Two of these carry the front bumper of a 1.1 t vehicle, so we need 2,000 a year. Measure forward from the front face of a frame upright, 63.5 × 38.1 mm box tube, to which the part is joined. Its centre line is 350 mm above the road and 150 mm from the vehicle's middle.

The bumper's arm, a 38.1 mm square tube, runs beside it on the inner side. The arm's outer face is 129 mm from the vehicle's middle, and a shim of about 1.9 mm goes between. Two M10 bolts cross both parts at 228 and 268 mm. The bumper bar begins at 377 mm. A 1.5 mm steel cap is welded over the part's front end. A tray with 9 kg of equipment lies on top, at 381.75 mm above the road.

Loads: 5.5 kN lengthwise through the arm, or 1 kN downward at the bar, 400 mm out. Spray and salt throughout.

The tray's height fixes the top and the shim fixes the inner side, which leads to the frame's own 63.5 × 38.1 × 2.5 mm S235 tube, set on edge. It is sawn to 286 mm, which leaves 18 mm beyond the outer bolt and stays 90 mm clear of the bar.

The downward 1 kN gives 400 N m at the root, or 49 MPa. The lengthwise load acts 40 mm to one side, and with its thrust makes about 47 MPa. Both are small against 235.

Tightened M10 bolts would squash a hollow tube. The cross holes are therefore 16 mm, to take steel sleeves that carry the clamping force. Two 8 mm holes in the underside, 40 mm from the ends, drain the tube and admit wax.

The model, in CadQuery:

```python
"""Front horn. Its centre line is y = z = 0 and forward is -x; the upright's front face lies at x = -871.75."""

import cadquery as cq

AXLE_X = 730
BAR_X = -1272
TUBE_A, TUBE_B, WALL, TUBE_CORNER = 63.5, 38.1, 2.5, 1.5
PIVOT_SPAN = 110
LOW_FRONT = -AXLE_X - PIVOT_SPAN - TUBE_A / 2
WEEP, WEEP_IN = 8, 40  # the capped tubes drain through holes in their floors, and get cavity wax through them after coating
BUMPER_BOLTS = (132, 172)
HORN_GAP = 114
CRUSH_HOLE = 16


def bar(start, end, w, h, r):
    """Solid bar along x with rounded long edges; w lies along y."""
    return (
        cq.Workplane("YZ", origin=(start, 0, 0))
        .rect(w, h)
        .extrude(end - start)
        .edges("|X")
        .fillet(r)
    )


start, end = BAR_X + HORN_GAP, LOW_FRONT

tube = bar(start, end, TUBE_B, TUBE_A, TUBE_CORNER * WALL).cut(
    bar(start, end, TUBE_B - 2 * WALL, TUBE_A - 2 * WALL, (TUBE_CORNER - 1) * WALL)
)

# One near each end of a tube that stands on edge.
weep_holes = (
    cq.Workplane("XY", origin=(0, 0, -TUBE_A / 2))
    .pushPoints([(start + WEEP_IN, 0), (end - WEEP_IN, 0)])
    .circle(WEEP / 2)
    .extrude(TUBE_A / 2)
)

crush_holes = (
    cq.Workplane("XZ")
    .pushPoints([(BAR_X + x, 0) for x in BUMPER_BOLTS])
    .circle(CRUSH_HOLE / 2)
    .extrude(TUBE_B, both=True)
)

result = tube.cut(weep_holes).cut(crush_holes)
```
